At the top of a two-blade helicopter drone's mast, a 4 mm spindle joins both blade grips and must be able to teeter slightly in two rubber O-rings, 4 mm inside and 2 mm thick; this part houses them. It is bolted to a 26 x 18 mm hub whose flat top lies 5.5 mm under the spindle's axis, with four M2 x 22 screws and locknuts through the 6.5 mm thick hub, ±9 mm along the blades and ±6.2 mm across; the 5 mm mast stands 2 mm proud of that top. Spacers 7.1 mm across close off the rings 12.8 mm from the mast axis, and the grips begin at 14 mm. The blades' pulls balance within the spindle, which leaves 33 N of lift, 1.25 N·m of torque and 40 N downward in a hard landing; ten a year will do.

Both O-ring seats must lie on one axis, square to the mast, so I mill the block from solid 6061 aluminium and stand it on each end for the seats.

Each seat is 7.5 mm across and 2.3 mm deep. Between it and the 4 mm spindle a 2 mm ring has 1.75 mm, so it is squeezed by 12%. The spacer enters by 0.2 mm and closes the room, of which the ring fills 85%. Between the seats the bore is 4.6 mm, and each seat's mouth is bevelled by 0.3 mm. The bevel slopes at 45 degrees, and the edge of a tilting spacer, 3.55 mm off the spindle's axis, moves inward as well as sideways. The spindle can therefore tilt by 0.3 in 12.8 + 3.55 mm, or 1.05 degrees, before a spacer touches the block. Peak torque puts 1.25 N·m / 23.4 mm = 53 N on each ring.

The body is 26 x 18 x 11 mm and matches the hub. That leaves 1.75 mm of metal above and below the seats, and 2.8 mm between the spindle's bore and the screw holes. A 5.02 mm reamed hole fits over the mast's end and centres the block before the screws are tightened.

The model, in FreeCAD:

```python
"""Head block. The spindle floats in its two dampers; the mast's end is its pilot."""

import FreeCAD as App
import Part
from FreeCAD import Vector

SIDES = (-1, 1)
X = Vector(1, 0, 0)
Z = Vector(0, 0, 1)
CLEAR = {2: 2.2, 2.2: 2.5, 2.5: 2.8, 2.9: 3.2, 3: 3.4}
LEAD_IN = 0.3
MAST_D = 5
SLIP_BORE = MAST_D + 0.02
HEAD_L = 26
HEAD_W = 18
HEAD_H = 11
HEAD_R = 3
HEAD_BOLT_X = 9
HEAD_BOLT_Y = 6.2
SPINDLE_PASS = 4.6
DAMPER_BORE = 7.5
DAMPER_SEAT = 2.3


def hole(shape, at, way, d, depth):
    return shape.cut(Part.makeCylinder(d / 2, depth, at, way))


HEAD_BOLTS = [(a * HEAD_BOLT_X, b * HEAD_BOLT_Y) for a in SIDES for b in SIDES]


head = Part.makeBox(HEAD_L, HEAD_W, HEAD_H, Vector(-HEAD_L / 2, -HEAD_W / 2, 0))
head = head.makeFillet(HEAD_R, [e for e in head.Edges if e.BoundBox.ZLength > HEAD_H / 2])
head = hole(head, Vector(-HEAD_L / 2, 0, HEAD_H / 2), X, SPINDLE_PASS, HEAD_L)
for s in SIDES:
    at = Vector(s * HEAD_L / 2, 0, HEAD_H / 2)
    head = hole(head, at, X * -s, DAMPER_BORE, DAMPER_SEAT)
    head = head.cut(Part.makeCone(DAMPER_BORE / 2 + LEAD_IN, DAMPER_BORE / 2, LEAD_IN, at, X * -s))
head = hole(head, Vector(0, 0, 0), Z, SLIP_BORE, HEAD_H)
for x, y in HEAD_BOLTS:
    head = hole(head, Vector(x, y, 0), Z, CLEAR[2], HEAD_H)

result = head
Part.show(result)
```
